On a test rover, this arm holds the top of a steered wheel's knuckle. Measure x outward from the frame's centre line, y from the axle, z up from the arm's underside.

- Frame shelf below, x 75 to 119, and to 141 beyond y ±76: M10 bolts at x 100, y ±90; 8 mm dowel at x 100, y 0.
- Steering bearing, 42 × 12 mm, at x 375, its lower face at z 0. A cap with a 36 mm spigot closes it from above.
- Two struts end at z 22: M6 at x 192, y ±64.
- Steering gearbox hangs from z 22: pilot 32 mm at x 240; M6 at x 192 and 262, y ±31. Its case reaches from x 128 to 274 and to y ±53. Its two 46 mm motors rise at x 154, y ±27, with plugs out to y ±55.
- Sensor bracket on top: M5 at x 331, y ±9.
- A crank sweeps above z 32.
- Load at the bearing: 770 N upward, and 570 N toward the frame, because the wheel stands 120 mm further out.
- Three-axis mill; four a year.

The struts hold the arm down at x 192, so the wheel bends it there with 770 × 183 mm = 141 N m. A plain 6 mm plate would see about 134 MPa and flex badly. I mill a tray instead, 28 mm deep, open downward, with a 6 mm floor and 6 mm rims. It is about 18 times as stiff and sees about 55 MPa. The 570 N push acts 16 mm below the section's middle and takes about 4 MPa off that. 6061-T6 yields near 275.

The tray's floor lies at z 22, where struts and gearbox both seat. One window, 50 by 114 mm, lets the two motors and their plugs through. Beyond x 317 the arm stays solid. There the bearing sits in a 12 mm deep seat and pushes up against a shoulder round the 36 mm bore, and the M5 threads find full depth.

The heel on the shelf is cut down to 10 mm for the bolts. The outline tapers outward with the bending moment. Tray, window and bearing seat are cut from below in one set-up, then top, heel and outline from above. The top at z 28 leaves the crank 4 mm. It sweeps over M6 screws, so these need button heads: at 3.3 mm high they clear it by 0.7 mm, where a 6 mm cap head would jam the steering.

The part in CadQuery (millimetres):

```python
"""Upper arm."""

from math import hypot
import cadquery as cq

LEAD = 0.5  # lead-in chamfer
KINGPIN_X = 375
ARM_T, ARM_BASE_T, ARM_HEEL, ARM_STEP, ARM_HALF_W, ARM_NOSE_R = 28, 10, 83, 119, 106, 32
ARM_BOLT_X, ARM_BOLT_Y, ARM_RIB, ARM_FLOOR = 100, 90, 6, 6
KING_BEARING_D = 42
KING_BEARING_W = 12
KING_SEAT_D = KING_BEARING_D - 0.02
KING_CAP_BORE = 36
LOCK_BACK = -58
STAY_Y = 64
STAY_HEAD_X = 192
CRANK_X = 240
CAN_X = 154
CAN_Y = 27
CAN_D = 46
CAN_SOCKET_Y = CAN_Y + CAN_D / 2 + 5
GEARBOX_PILOT = 32
GEARBOX_SCREWS = [(x, y) for x in (192, 262) for y in (-31, 31)]
BRIDGE_SCREWS = [(331, -9), (331, 9)]
PITCH = {3: 0.5, 4: 0.7, 5: 0.8, 6: 1, 8: 1.25, 10: 1.5}
CLEAR = {3: 3.4, 4: 4.5, 5: 5.5, 6: 6.6, 8: 9, 10: 11, 12: 13}


def lead_in(body, x, z):
    """Chamfer the round edge centred on (x, 0, z)."""
    return body.edges(cq.selectors.NearestToPointSelector((x, 0, z))).chamfer(LEAD)


def arm_blank():
    return (
        cq.Workplane("XY")
        .polyline([
            (ARM_HEEL, -ARM_HALF_W), (ARM_STEP + 10, -ARM_HALF_W), (KINGPIN_X + ARM_NOSE_R, 6 - ARM_NOSE_R),
            (KINGPIN_X + ARM_NOSE_R, ARM_NOSE_R - 6), (ARM_STEP + 10, ARM_HALF_W), (ARM_HEEL, ARM_HALF_W),
        ])
        .close()
        .extrude(ARM_T)
        .edges("|Z and >X").fillet(ARM_NOSE_R - 2)
        .edges("|Z").filter(lambda e: abs(e.Center().y) > ARM_BOLT_Y).fillet(15)
    )


def arm_field(x0, x1, edge):
    """A field between two stations, that keeps so far from the arm's slanted edges."""
    slope = (ARM_HALF_W - ARM_NOSE_R + 6) / (KINGPIN_X + ARM_NOSE_R - ARM_STEP - 10)
    half = [(x, ARM_HALF_W - slope * (x - ARM_STEP - 10) - edge * hypot(1, slope)) for x in (x0, x1)]
    return (
        cq.Workplane("XY")
        .polyline([(x, -y) for x, y in half] + half[::-1])
        .close()
        .extrude(ARM_T - ARM_FLOOR)
        .edges("|Z").fillet(9)
    )


def stay_screws(stations):
    return [(x, y) for x in stations for y in (-STAY_Y, STAY_Y)]


def make_arm(stations):
    """The arm without its motor window, gearbox holes and bracket threads. z = 0 is the face that lies on the shelf and looks at the knuckle."""
    step = (
        cq.Workplane("XY", origin=(0, 0, ARM_BASE_T))
        .rect(2 * ARM_STEP, 3 * ARM_HALF_W)
        .extrude(ARM_T - ARM_BASE_T)
    )
    seat = cq.Workplane("XY").center(KINGPIN_X, 0).circle(KING_SEAT_D / 2).extrude(KING_BEARING_W)
    arm = (
        arm_blank()
        .cut(step)
        .cut(arm_field(ARM_STEP + ARM_RIB, KINGPIN_X + LOCK_BACK, ARM_RIB))
        .cut(seat)
        .faces(">Z").workplane(origin=(0, 0, 0))
        .pushPoints([(KINGPIN_X, 0)]).hole(KING_CAP_BORE)
        .pushPoints([(ARM_BOLT_X, -ARM_BOLT_Y), (ARM_BOLT_X, ARM_BOLT_Y)]).hole(CLEAR[10])
        .pushPoints([(ARM_BOLT_X, 0)]).hole(8)
        .pushPoints(stay_screws(stations)).hole(CLEAR[6])
    )
    arm = lead_in(arm, KINGPIN_X, 0)
    return lead_in(arm, KINGPIN_X, ARM_T)


window = (
    cq.Workplane("XY")
    .center(CAN_X, 0)
    .rect(CAN_D + 4, 2 * CAN_SOCKET_Y + 4)
    .extrude(ARM_T)
    .edges("|Z").fillet(16)
)

part = (
    make_arm([STAY_HEAD_X])
    .cut(window)
    .faces(">Z").workplane(origin=(0, 0, 0))
    .pushPoints([(CRANK_X, 0)]).hole(GEARBOX_PILOT)
    .pushPoints(GEARBOX_SCREWS).hole(CLEAR[6])
    # Blind threads, drilled three pitches deeper.
    .pushPoints(BRIDGE_SCREWS).hole(5, 10)
    .pushPoints(BRIDGE_SCREWS).hole(round(5 - PITCH[5], 1), 10 + 3 * PITCH[5])
)

result = lead_in(part, CRANK_X, ARM_T - ARM_FLOOR)
```
